A spring clip for snack packets hangs from a 6 mm rod, mouth down. This is its rear jaw, which leans on the rod. The datum is the pivot pin's axis.

- Pin: 2.95 mm, with 16.8 mm between its head and tail.
- Front jaw: 15 mm wide over its ears, which sit inside this jaw's. Shut, the two backs stand at 32° and the lips meet 16.5 mm below the pin. Its lip has four blunt teeth, 1.8 mm wide at the root, at a 2.9 mm pitch.
- Spring: a coil 11.1 mm across on the pin. A 1.1 mm leg needs a seat 13.8 mm above the pin and 6.8 mm behind it.
- Hanger, of 1.2 mm wire: its two legs rise from the pin, leaning 16.6° backward, and must rest on this jaw's top end. Its cross bar lies against the back, 7 mm below the pin.
- Loads: 20 N pinch 12 mm above the pin; 30 N tug at the lips.
- Fingers touch it. 800,000 a year.

At 800,000 a year this is a job for a progressive die: soft DC01 strip, 0.61 mm thick, folded into a shallow tray, then tumbled and nickel plated.

The pinch puts 20 × 12 = 240 N mm into the back. A flat strip would see over 230 MPa, and this steel may yield from 140, so both sides are turned up into rims. The corners are left open, so no metal has to be drawn.

The top end is turned up as well, 15 mm above the pin. The spring leg sits in the corner behind it. At 2.9 mm high, its edge just meets the leaning hanger legs, which keeps the clip from tipping over.

The ears stand 16.8 mm over their outer faces, leaving 0.29 mm beside each of the front jaw's. Their holes are 3.2 mm, for easy rocking.

Five blunt teeth at the same 2.9 mm pitch fall between the other lip's four, and crimp the film.

The model, in CadQuery:

```python
"""Inner jaw."""

from math import cos, radians, tan
import cadquery as cq

JAW_T = JAW_BEND = 0.61  # 24 gauge strip
JAW_CORNER = JAW_T + JAW_BEND
INNER_W = 16.8
BACK, FINGER, MOUTH = 8, 15, 16.5
RIM, EAR_R, EAR_ROOT, EAR_HOLE = 2.9, 3, 1, 3.2
VEE = 32
BITE, TOOTH_PITCH, TOOTH_BASE, TOOTH_TIP = 0.4, 2.9, 1.8, 0.8  # blunt teeth that mesh
INNER_TEETH = 5
LIP = BACK - MOUTH * tan(radians(VEE / 2))
LIP_ROOT, LIP_TIP = LIP - BITE * cos(radians(VEE)), LIP + BITE


def tooth_places(count):
    return [(i - (count - 1) / 2) * TOOTH_PITCH for i in range(count)]


def channel(workplane, low, high, low_end, high_end):
    """Section of a strip bent up at both ends of the back, between outer faces low and high."""
    outer, inner, corner = -BACK, JAW_T - BACK, JAW_CORNER - BACK
    return (
        workplane.moveTo(low_end, low)
        .lineTo(corner, low)
        .tangentArcPoint((outer, low + JAW_CORNER), relative=False)
        .lineTo(outer, high - JAW_CORNER)
        .tangentArcPoint((corner, high), relative=False)
        .lineTo(high_end, high)
        .lineTo(high_end, high - JAW_T)
        .lineTo(corner, high - JAW_T)
        .tangentArcPoint((inner, high - JAW_CORNER), relative=False)
        .lineTo(inner, low + JAW_CORNER)
        .tangentArcPoint((corner, low + JAW_T), relative=False)
        .lineTo(low_end, low + JAW_T)
        .close()
    )


width = INNER_W
teeth = INNER_TEETH

rim, lip = RIM - BACK, LIP_ROOT - BACK

# back and side rims
jaw = channel(
    cq.Workplane("XY", origin=(0, 0, JAW_CORNER - MOUTH)), -width / 2, width / 2, rim, rim
).extrude(MOUTH + FINGER - 2 * JAW_CORNER)

# end flange and lip
jaw = jaw.union(
    channel(cq.Workplane("XZ"), -MOUTH, FINGER, lip, rim).extrude(width / 2 - JAW_CORNER, both=True)
)

# teeth
h = LIP_TIP - LIP_ROOT
for y in tooth_places(teeth):
    jaw = jaw.union(
        cq.Workplane("XY", origin=(lip, y, -MOUTH))
        .polyline([(0, -TOOTH_BASE / 2), (h, -TOOTH_TIP / 2), (h, TOOTH_TIP / 2), (0, TOOTH_BASE / 2)])
        .close()
        .extrude(JAW_T)
    )

# ears
ear = (
    cq.Workplane("XZ", origin=(0, width / 2, 0))
    .moveTo(rim - EAR_ROOT, -2 * EAR_R)
    .lineTo(rim, -2 * EAR_R)
    .lineTo(rim, -EAR_R - EAR_ROOT)
    .tangentArcPoint((rim + EAR_ROOT, -EAR_R), relative=False)
    .lineTo(0, -EAR_R)
    .threePointArc((EAR_R, 0), (0, EAR_R))
    .lineTo(rim + EAR_ROOT, EAR_R)
    .tangentArcPoint((rim, EAR_R + EAR_ROOT), relative=False)
    .lineTo(rim, 2 * EAR_R)
    .lineTo(rim - EAR_ROOT, 2 * EAR_R)
    .close()
    .moveTo(0, 0)
    .circle(EAR_HOLE / 2)
    .extrude(JAW_T)
)
jaw = jaw.union(ear).union(ear.mirror("XZ"))

result = jaw
```
